Under each drum of a mower a ground saucer turns freely on the foot of the drum's shaft. Its hub runs on two 6207 bearings, and something must hold their inner rings apart.

- The shaft is 34.98 mm where the bearings and this part slide on.
- Each inner ring's face is about 47 mm across outside.
- The hub's shoulders for the two outer rings are 42.8 mm apart.
- The hub's bore between the shoulders is 64 mm, and turns round this part.
- When a nut at the shaft's end is tight, the inner rings must be clamped solid and the bearings must keep 0.2 mm of end float.
- Everything is pushed on by hand from below, without a press.

It sits behind a seal, in the bearings' own space. Each machine has two saucers, so 800 are needed a year.

The length does the real work. The outer rings' shoulders are 42.8 mm apart and the bearings need 0.2 mm of float, so the sleeve is 43 mm long. Tightening the nut then clamps the inner rings on the sleeve and never squeezes the balls.

The outside is 45 mm. It bears on almost the whole face of each inner ring without reaching past its 47 mm edge, and it stays 9.5 mm clear of the turning hub. The bore is 35.2 mm, 0.2 mm over the shaft, so the sleeve slides on by hand.

That leaves a ring of 617 mm², which carries 31 kN at only 50 MPa, so S235 is enough. I turn it from tube and face both ends square, since a tilted face would tilt the bearings. It gets a film of oil instead of paint, which would flake under the clamp and change the length.

The model, in CadQuery:

```python
"""Saucer spacer."""

import cadquery as cq

HUB_BORE = 35
SAUCER_W = 17
SAUCER_COLLAR = 45
SPACER_PLAY = 0.2
HUB_Z = 110
LOWER_SEAT = 50
SAUCER_SPACER = HUB_Z - SAUCER_W - LOWER_SEAT
outside = SAUCER_COLLAR
bore = HUB_BORE + SPACER_PLAY
length = SAUCER_SPACER

result = cq.Workplane("XY").circle(outside / 2).circle(bore / 2).extrude(length)
```
